- Softens the end stop of an air slide. One sits at each end of two bores in a fixed block; 4,800 a year.
- Datum: the block's end face. The bore is 22.225 mm with a 0.5 mm chamfer. A groove 23.6 mm across runs from 1.2 to 2.4 mm inside.
- A wiper seal fills the bore from 2.6 mm inwards.
- A 12.69 mm shaft slides through the middle and must not rub.
- A flat steel collar, 28.6 mm across with 0.5 mm chamfers, or a flat plate strikes it. The plate has two 6.35 mm counterbores on that side, centred 13.4 mm from the shaft's axis. The moving part should first touch 2.4 mm from the block.
- Peak blow 1.05 kN, with about 0.4 mm of give.
- It must stay in place when the slide moves away, and go in by hand.
- Workshop dust and some oil.

A part that is struck, must give and must also hold itself in a groove suits an elastomer. TPU can be injection moulded in one piece, and 4,800 a year carries a small mould.

The washer is 28.6 mm across, as wide as the collar, and 2.4 mm thick. Between the chamfers of bore and collar, about 174 mm² is squeezed against the block, at 1,050 / 174 = 6.0 MPa. The plate bears out to the washer's rounded edge, on 191 mm², but its two counterbores take away 28 mm²: 1,050 / 163 = 6.4 MPa. The 13.5 mm hole clears the shaft by 0.4 mm all round.

A spigot 2.4 mm long enters the bore and ends short of the wiper. Its bead is 23.2 mm across, 0.5 mm a side larger than the bore, with a long slope for entry and a steep back for holding. The spigot is hollow, with a 1.3 mm wall, so it gives inward both in assembly and when the bead is stripped from the mould, once the core pin is out.

The part in build123d (millimetres):

```python
"""Bumper. Urethane stop washer; the bead on its spigot snaps into the bore. Origin: the face that lies on the block."""

from build123d import *

INCH = 25.4
EDGE = 0.3  # broken edges
RING_GROOVE_W = 1.2
BEAD_DEPTH = 1.2
BUMPER_D, BUMPER_T, BUMPER_BORE = 1.125 * INCH, 2.4, 13.5
BUMPER_SPIGOT_D, BUMPER_SPIGOT_BORE, BUMPER_SPIGOT_L = 22.1, 19.5, BEAD_DEPTH + RING_GROOVE_W
BEAD_D, BEAD_BACK, BEAD_CREST = 23.2, 0.2, 0.25
ON_BASE = (Align.CENTER, Align.CENTER, Align.MIN)


def half_section(*corners):
    """The sketch of a turned outline through (diameter, z) corners, to be revolved about Z."""
    with BuildSketch(Plane.XZ, mode=Mode.PRIVATE) as section:
        with BuildLine():
            Polyline(*[(d / 2, z) for d, z in corners], close=True)
        make_face()
    return section.sketch


def rim(part, d, z):
    """The round edges of diameter d at height z."""
    return part.edges().filter_by(GeomType.CIRCLE).filter_by(
        lambda edge: abs(2 * edge.radius - d) < 1e-3 and abs(edge.arc_center.Z - z) < 1e-3)


crest = -BEAD_DEPTH - BEAD_BACK
with BuildPart() as bumper:
    Cylinder(BUMPER_D / 2, BUMPER_T, align=ON_BASE)
    Hole(BUMPER_BORE / 2)
    spigot = half_section((BUMPER_SPIGOT_BORE, 0), (BUMPER_SPIGOT_D, 0), (BUMPER_SPIGOT_D, -BEAD_DEPTH), (BEAD_D, crest),
                          (BEAD_D, crest - BEAD_CREST), (BUMPER_SPIGOT_D, -BUMPER_SPIGOT_L), (BUMPER_SPIGOT_BORE, -BUMPER_SPIGOT_L))
    revolve(spigot, Axis.Z)
    fillet(rim(bumper, BUMPER_D, BUMPER_T) + rim(bumper, BUMPER_BORE, BUMPER_T), EDGE)

result = bumper.part
```
